Behind a truck's control deck, one hidden piece must carry an instrument panel, a battery switch and the front edges of the covers. 300 a year.

Datum: centre-line, rear edge of the deck, on the covers' underside, which falls to the rear at 9.6°.
- Ends welded to upright cheeks, inner faces ±398, that run 33 back from the datum.
- Cover screws: M5 at ±305, 19 back.
- Battery switch: neck of 16 mm at 228, 34 back; pushed down with 100 N.
- The instrument panel stands upright, its seat 72 back. M5 at ±22, 74 and 150 down. Devices at 92 and -100, 104 down, need 48 mm of room behind.
- A third device at 186, same height, must stay free.
- Ballast: beyond ±173 it reaches up to 125 below the datum; nearer the middle, up to 190.
- Indoors.

Two seats at an angle call for one folded plate. I use 5 mm S235, laser-cut and bent once, with an inside radius of 5; that thickness gives the M5 threads one diameter.

The sloping flange spans the 796 mm between the cheeks. It is 31 mm wide at its ends and deepens to 55 round the battery switch, whose neck gets a 16.5 mm hole. With the flange held at both ends, a push of 100 N gives about 10.5 N m at the nearer one: 10,500 / (31 x 25 / 6) = 81 MPa.

The upright web is only 300 wide, so it passes between the tall ballast blocks and leaves the third device free. It ends about 172 below the datum, clear of the lower ballast. Four M5 threads near the middle hold the panel, and two 48 mm holes let its devices through.

CAD program (FreeCAD, mm):

```python
"""Dash bracket, drawn in its place on the truck: x to the right from the centre-line, y forward, z up from the ground. The brief's datum lies at (0, -6, 890.3)."""

import FreeCAD as App
import Part
from FreeCAD import Vector
from math import cos, radians, sin, tan

SHEET = 2
HALF, SIDE_T = 410, 8
INSIDE = HALF - SIDE_T
SEAM = -40
SLOPE = 9.6
DECK_Z0 = 897
DECK_REAR = -7
DECK_SHIM = (30, 25, 2)  # takes up the deck's clearance between the side plates
DECK_HALF = INSIDE - DECK_SHIM[2]
ISOLATOR_AT, COVER_SCREW = (228, -41), (305, -26)
HOOD_T = 3.6
DASH_BACK = -78
DASH_Z = 786
BRACKET_T = 5
GAUGE_X = -100
KEY_X = 92
DASH_SCREWS = [(22, 740), (22, 816)]
DOWN = Vector(0, 0, -1)
RIGHT = Vector(1, 0, 0)
FORE = Vector(0, 1, 0)
SLOPE_PLANE = App.Placement(Vector(0, 0, DECK_Z0), App.Rotation(RIGHT, SLOPE))
YZ_TURN = App.Rotation(Vector(1, 1, 1), 120)  # x to y, y to z, z to x


def outline(*corners):
    """A closed outline through corners (u, v) or (u, v, radius)."""
    points = [Vector(corner[0], corner[1], 0) for corner in corners]
    stops = []
    for i, corner in enumerate(corners):
        point = points[i]
        if len(corner) == 2:
            stops.append((point, None, point))
            continue
        radius = corner[2]
        back = (points[i - 1] - point).normalize()
        ahead = (points[(i + 1) % len(points)] - point).normalize()
        half_angle = back.getAngle(ahead) / 2
        reach = radius / tan(half_angle)
        middle = point + (back + ahead).normalize() * (radius / sin(half_angle) - radius)
        stops.append((point + back * reach, middle, point + ahead * reach))
    edges = []
    for i, (start, middle, end) in enumerate(stops):
        if middle is not None:
            edges.append(Part.Arc(start, middle, end).toShape())
        edges.append(Part.LineSegment(end, stops[(i + 1) % len(stops)][0]).toShape())
    return Part.Face(Part.Wire(edges))


def paired(*corners):
    """Corners or places on the right, and their mirror images on the left."""
    return [*corners, *[(-corner[0], *corner[1:]) for corner in reversed(corners)]]


def bore(d, depth, way, *points):
    """Cutters for holes that start at the points and run along way."""
    return [Part.makeCylinder(d / 2, depth, Vector(*point), way) for point in points]


def slope_z(y, under=0):
    return DECK_Z0 + y * tan(radians(SLOPE)) - under / cos(radians(SLOPE))


def on_slope(x, v, lift=0):
    return SLOPE_PLANE.multVec(Vector(x, v, lift))


def make_dash_bracket():
    under, half = SHEET + HOOD_T, DECK_HALF - SHEET
    front = on_slope(0, DECK_REAR, -under)
    inner = on_slope(0, DECK_REAR, -under - BRACKET_T)
    web = DASH_BACK + BRACKET_T

    profile = outline((front.y, front.z), (DASH_BACK, slope_z(DASH_BACK, under), 2 * BRACKET_T), (DASH_BACK, 718), (web, 718), (web, slope_z(web, under + BRACKET_T), BRACKET_T), (inner.y, inner.z))
    profile = profile.transformed(App.Placement(Vector(-150, 0, 0), YZ_TURN).toMatrix())
    bracket = profile.extrude(RIGHT * 300)

    flange = outline(*paired((150, -62), (260, -62, 20), (330, SEAM + 2, 20), (half, SEAM + 2), (half, DECK_REAR)))
    flange = flange.extrude(DOWN * BRACKET_T)
    flange.translate(Vector(0, 0, -under))
    bracket = bracket.fuse(flange.transformed(SLOPE_PLANE.toMatrix())).removeSplitter()

    into_slope = SLOPE_PLANE.Rotation.multVec(DOWN)
    holes = bore(5, BRACKET_T, into_slope, *[on_slope(x, v, -under) for x, v in paired(COVER_SCREW)])
    holes += bore(16.5, BRACKET_T, into_slope, on_slope(*ISOLATOR_AT, -under))
    holes += bore(5, BRACKET_T, FORE, *paired(*[(x, DASH_BACK, z) for x, z in DASH_SCREWS]))
    holes += bore(48, BRACKET_T, FORE, (KEY_X, DASH_BACK, DASH_Z), (GAUGE_X, DASH_BACK, DASH_Z))
    return bracket.cut(holes)


result = make_dash_bracket()
Part.show(result)
```
